A small propeller shaft, 5.95 mm in diameter, turns at 4,000 rpm in open seawater inside an aluminium post, and one of these parts at each end of the post's 8.5 mm reamed bore has to guide it. The pair also takes the propeller's 30 N of thrust in both directions, from a 14 mm shaft shoulder at the aft end and a 12 mm steel washer at the front, and water reaches the bore between them through a small cross hole. With two in each vehicle, 120 are needed a year.

Seawater is the only lubricant, so I choose acetal, which does not corrode and takes up little water. It is turned and reamed from rod.

One shape serves both ends. A 4 mm sleeve guides the shaft, and a flange 11 mm across and 1 mm thick takes the thrust. The flange's face is about 66 mm², so 30 N presses it with 0.46 MPa. At its mean diameter it rubs at about 1.8 m/s, which is too much for dry acetal; it depends on the water. The shoulder or washer in front of the flange also keeps the bush from creeping out.

The sleeve is 8.58 mm outside, 0.08 mm over the bore, and has a tapered nose to start the press. Pressing closes the inside by about 0.1 mm, so it is bored to 6.1 mm and ends at 6.0, with 0.05 mm of running clearance.

The part in OpenSCAD (millimetres):

```openscad
// Flanged bush. Two carry the propeller shaft, with the sea as their lubricant.

$fn = 96;

bush_wall = 1.25;
bush_l = 4;
bush_rim = 2.5;  // the rim is measured from the shaft
bush_flange = 1;
bush_press = 0.08;  // a bush is bored that much over size, and closes as it is pressed in
bush_close = 0.1;
prop_shaft_d = 6;

// Half of the bush's section, as [r, z].
module half_section(shaft) {
    bore = (shaft + bush_close) / 2;
    seat = shaft / 2 + bush_wall + bush_press / 2;
    rim = shaft / 2 + bush_rim;

    polygon([
        [bore, -bush_l],
        [seat - 0.3, -bush_l],
        [seat, 0.6 - bush_l],
        [seat, 0],
        [rim, 0],
        [rim, bush_flange],
        [bore, bush_flange]
    ]);
}

module bush(shaft) {
    rotate_extrude()
        half_section(shaft);
}

bush(prop_shaft_d);
```
